We need a lid for the underside of a robot's foot. It keeps dust and splashes away from the supply wires, and comes off when the connector is serviced.

Datum: the floor of the recess that it closes, looking down. The recess is 156.6 mm across and 4.5 mm deep, round a 138 mm opening. Six M3 threads lie on a 147 mm circle, evenly spaced. A rubber seal between floor and lid is 1 mm thick and has to be squeezed to 0.8. The screws' button heads are 1.65 mm high, and nothing may touch the stand, whose face is level with the recess's mouth. The lid carries no load beyond the seal's push. 5,000 a year.

The recess decides the thickness. Of its 4.5 mm the seal takes 0.8 and the screw heads 1.65, which leaves 2.05 mm. A 1.5 mm sheet keeps the heads 0.55 mm clear of the stand.

It only has to press a seal between screws that stand 73.5 mm apart. A flat disc will do for that, without a flange or pressed rim, but not with a seal of solid rubber. Even at 50 Shore A, rubber takes about 0.5 MPa to squeeze from 1 mm to 0.8, which is 4.5 N per mm along a ring 9 mm wide. Under that, a 20 mm strip of the lid's rim would bow 4.5 x 73.5^4 / (384 x 70,000 x 5.6) = 0.87 mm between two screws. The squeeze is only 0.2 mm, so midway the seal would hardly be pressed, and splashes could get in. So I'm asking the seal's designer for soft closed-cell sponge rubber, 1 mm thick, 138 mm inside and 156 mm outside. That takes about 0.04 MPa, so the lid bows 0.07 mm and still squeezes the seal by 0.13 midway. The screws are turned only until the lid lies 2.2 mm inside the recess's mouth, and threadlocker holds them there. I cut it by laser from 5052-H32, which resists damp without a coating, and tumble off the burrs. The disc is 156 mm across, so it drops into the recess with 0.3 mm all round. Six plain 3.4 mm holes pass the M3 screws. They are evenly spaced and both faces are alike, so it can't be fitted wrongly.

The part in OpenSCAD (millimetres):

```openscad
// Foot cover. Z = 0 is its face toward the stand, and Z points up; the recess's floor, the brief's datum, is at Z = 2.3.

$fn = 192;

COVER_D = 156;
COVER_T = 1.5;  // stiff enough for a seal of soft sponge rubber, but not of solid rubber
COVER_PCD = 147;

count = 6;
screw_clear = 3.4;  // M3

eps = 0.01;

// Even angles, half a step off the X axis.
function around(count) = [for (k = [0 : count - 1]) (k + 0.5) * 360 / count];

difference() {
    cylinder(d = COVER_D, h = COVER_T);
    for (a = around(count))
        rotate([0, 0, a])
            translate([COVER_PCD / 2, 0, -eps])
                cylinder(d = screw_clear, h = COVER_T + 2 * eps);
}
```
